This wall closes one side of a small rover's body and holds two wheel bearings. Datum: y = 0 midway between the axles, rear positive; heights from the ground.

- Bearing housings: spigots 46 mm, 2.5 long with a 0.5 chamfer, at y ±243, height 160; three M5 screws each on a 61 circle, one straight up; 880 N radial.
- Floor: 3 mm thick, underside at 115, tabs 56 wide at y ±115.
- An angle inside lies flat on the wall at heights 173 to 193, |y| 60 to 148. It must be joined from outside.
- End walls: outer faces at y ±289.
- Cover: line (-293, 260), (-71, 345), (204, 345), (293, 260). Its foam ends 9 mm inside this line; press it by 1.
- M4 screws from outside at (-101, 311), (250, 273), (-18, 325), (157, 325).
- M3 screws pass through at y -100 and 129, heights 242 and 278.
- Wet, outdoors. 24 a year.

Nothing that the wall meets asks for a fold, so it is a flat plate: 3 mm 5052-H32, laser-cut. The alloy welds well and stands wet use bare. The bearing load presses on the spigot hole with 880 / (46 · 2) = 9.6 MPa, which 3 mm carries easily.

The top edge runs 8 mm inside the cover's line, so it bites 1 mm into the foam along both slopes and the flat. Notches 56.2 mm wide take the floor's tabs and locate the wall for welding.

The angle behind can't be reached once the wall is on. Two slots, 56 x 12 at y ±115 and height 183, let it be welded from outside, 4 mm or more inside its flange's edges.

The bearing holes are 46.2 mm. The M5 and M4 holes are sized for clinch nuts, pressed in while the sheet is loose, because 3 mm gives too little thread. The outline's edges are broken by 0.3 mm.

The model, in CadQuery:

```python
"""Side wall. Drawn flat: x runs along the rover, y is the height above the ground."""

import math

import cadquery as cq

SHEET = 3
TAB_PLAY = 0.2
EDGE_BREAK = 0.3  # brushed onto the open edges of pieces too long for the tumbler
CLEAR = {3: 3.4, 4: 4.5, 5: 5.5, 6: 6.6}  # ISO 273 clearance holes
CLINCH = {3: (4.2, 6.3, 1.5), 4: (5.4, 7.9, 2), 5: (6.4, 8.7, 2), 6: (8.7, 11, 4)}  # shank, body, height
TYRE_R = 160
AXLE_Y = 243
AXLE_Z = TYRE_R
COVER_END = 293
DECK_Z, DECK_FRONT, DECK_REAR = 345, -71, 204
NOSE_Z = 260
APRON_Z = 232
COVER_LINE = [(-COVER_END, APRON_Z), (-COVER_END, NOSE_Z), (DECK_FRONT, DECK_Z), (DECK_REAR, DECK_Z), (COVER_END, NOSE_Z), (COVER_END, APRON_Z)]
SKIRT_SCREWS = [(-101, 311), (250, 273)]
APRON_PLAY = 1
WALL_DROP = 8
FLOOR_Z = 115
TUB_END = COVER_END - SHEET - APRON_PLAY
SIDE_TABS, SIDE_TAB_L = (-115, 115), 56
WELD_SLOT_Z, WELD_SLOT = 183, (56, 12)  # slot welds above the floor's tabs
STRAP_Y = (-100, 129)
STRAP_SCREW_Z = (242, 278)
HOUSING_PILOT_D = 46
HOUSING_PCD = 61
HOUSING_SCREWS = 3
HOOP_SCREWS = [(-18, 325), (157, 325)]
SIDES = (-1, 1)


def heading(a, b):
    return (cq.Vector(b) - cq.Vector(a)).normalized()


def right_of(way):
    return cq.Vector(way.y, -way.x)


def inset(line, depth):
    """The inner corners of a line that runs depth to the right of the given one."""
    normals = [right_of(heading(a, b)) for a, b in zip(line, line[1:])]
    return [cq.Vector(p) + (m + n) * (depth / (1 + m.dot(n))) for p, m, n in zip(line[1:], normals, normals[1:])]


def ring_of(pcd, count, start=0, centre=(0, 0)):
    angles = [math.radians(start + k * 360 / count) for k in range(count)]
    return [(centre[0] + pcd / 2 * math.cos(a), centre[1] + pcd / 2 * math.sin(a)) for a in angles]


def housing_holes(y):
    return ring_of(HOUSING_PCD, HOUSING_SCREWS, 90, (y, AXLE_Z))


def side_edge(depth):
    """The cover's line from end to end of the tub, so far below its top."""
    a, b, c, d = inset(COVER_LINE, depth)
    return [b + (a - b) * ((-TUB_END - b.x) / (a.x - b.x)), b, c, c + (d - c) * ((TUB_END - c.x) / (d.x - c.x))]


edge = EDGE_BREAK

blank = (
    cq.Workplane("XY")
    .polyline([cq.Vector(TUB_END, FLOOR_Z), cq.Vector(-TUB_END, FLOOR_Z), *side_edge(WALL_DROP)])
    .close()
    .extrude(SHEET)
    .pushPoints([(y, FLOOR_Z) for y in SIDE_TABS])
    .rect(SIDE_TAB_L + TAB_PLAY, 2 * SHEET)
    .cutBlind(SHEET)
    .faces("|Z")
    .edges()
    .chamfer(edge)
)

wall = (
    blank.faces(">Z")
    .workplane(origin=(0, 0, 0))
    .pushPoints([(y, WELD_SLOT_Z) for y in SIDE_TABS])
    .slot2D(*WELD_SLOT)
    .cutThruAll()
    # axle bearings
    .pushPoints([(end * AXLE_Y, AXLE_Z) for end in SIDES])
    .hole(HOUSING_PILOT_D + TAB_PLAY)
    .pushPoints([p for end in SIDES for p in housing_holes(end * AXLE_Y)])
    .hole(CLINCH[5][0])
    .pushPoints(SKIRT_SCREWS + HOOP_SCREWS)
    .hole(CLINCH[4][0])
    .pushPoints([(y, z) for y in STRAP_Y for z in STRAP_SCREW_Z])
    .hole(CLEAR[3])
)

result = wall
```
